Needed: the fixed half of a 6 V coreless motor for a small servo, 30,000 a year. The rotor is settled. Datum: the front mounting face, z = 0, shaft toward +z; mm.

- Rotor cup: 13.3 inside, 14.5 outside, z = −2.3 to −14.6, closed at the rear by a 1.2 thick end
- Commutator: 2.6 across, to z = −17
- Shaft: 1.5; its rear end must be reachable, to support it while a gear is pressed on the front
- Housing: a 17.06 bore that takes away the motor's heat
- Mounting deck: centring bore 4.62, 1.35 deep; two M1.6 screws at 5.5 either side of the shaft, reaching 1.6 past the face
- Supply wires arrive at the rear, about 4 to one side of the shaft; the case floor is at z = −19.3
- Stall torque 9 mN m, 25,000 rpm

The thin winding cup turns in a ring-shaped gap, so the fixed part needs a magnet inside the cup and steel outside it to close the magnetic path. I buy this motor complete; winding and magnet work is a trade of its own.

The inner core is 12.8 mm across and the steel tube 15 mm inside, which leaves 0.25 mm on each side of the cup. The tube's wall is 1 mm, making 17 mm outside and a close fit in the housing for heat.

The front plate is 2 mm thick. A 4.6 × 1.2 mm pilot centres the motor in the deck. The M1.6 threads are tapped right through the plate and stop there, because the core behind it is the magnet, too brittle to tap. Threads 2.4 mm deep in a 1.8 mm plate would run 0.6 mm into the magnet and leave only 0.1 mm of it between thread and cup gap. With the 2 mm plate the screws end 0.4 mm short of the magnet, and the cup clears the plate by 0.3 mm.

The rear cap has a pocket for the commutator and a through hole for the shaft, whose end lies flush at z = −18 and can stand on an anvil. Two tags 1.1 mm long end 0.2 mm above the case floor.

CAD program (OpenSCAD, mm):

```openscad
// Motor. Steel tube, fixed inner magnet and brush cap; the origin is the middle of its front face.

$fn = 96;
eps = 0.01;

motor_screw_y = 5.5;
motor_screw_d = 1.6;
motor_d = 17;
motor_l = 18;
motor_pilot_d = 4.6;
motor_pilot_h = 1.2;
motor_shaft_d = 1.5;
motor_thread_l = 2.0;  // right through the front plate, whose thickness this is; the magnet behind stays whole
motor_tag_x = 4.0;
motor_tag_y = 3.5;
motor_tag_h = 1.1;

// A solid of revolution about Z from [diameter, z] corners.
module turned(profile) {
    rotate_extrude()
        polygon([for (p = profile) [p[0] / 2, p[1]]]);
}

module motor() {
    sleeve = motor_shaft_d + 0.04;
    back = -motor_l;

    difference() {
        turned([
            [sleeve, back], [motor_d - 0.6, back], [motor_d, back + 0.3],
            [motor_d, -0.5], [motor_d - 1, 0], [motor_pilot_d, 0],
            [motor_pilot_d, motor_pilot_h - 0.2], [motor_pilot_d - 0.4, motor_pilot_h],
            [sleeve, motor_pilot_h], [sleeve, -13],
            [12.8, -13], [12.8, -motor_thread_l], [15, -motor_thread_l], [15, -15],
            [3.2, -15], [3.2, back + 0.8], [sleeve, back + 0.8]
        ]);
        for (y = [-motor_screw_y, motor_screw_y])
            translate([0, y, -motor_thread_l])
                cylinder(d = motor_screw_d, h = motor_thread_l + eps);
    }
    for (y = [-motor_tag_y, motor_tag_y])
        translate([motor_tag_x - 0.2, y - 0.8, back - motor_tag_h])
            cube([0.4, 1.6, motor_tag_h + eps]);
}

motor();
```
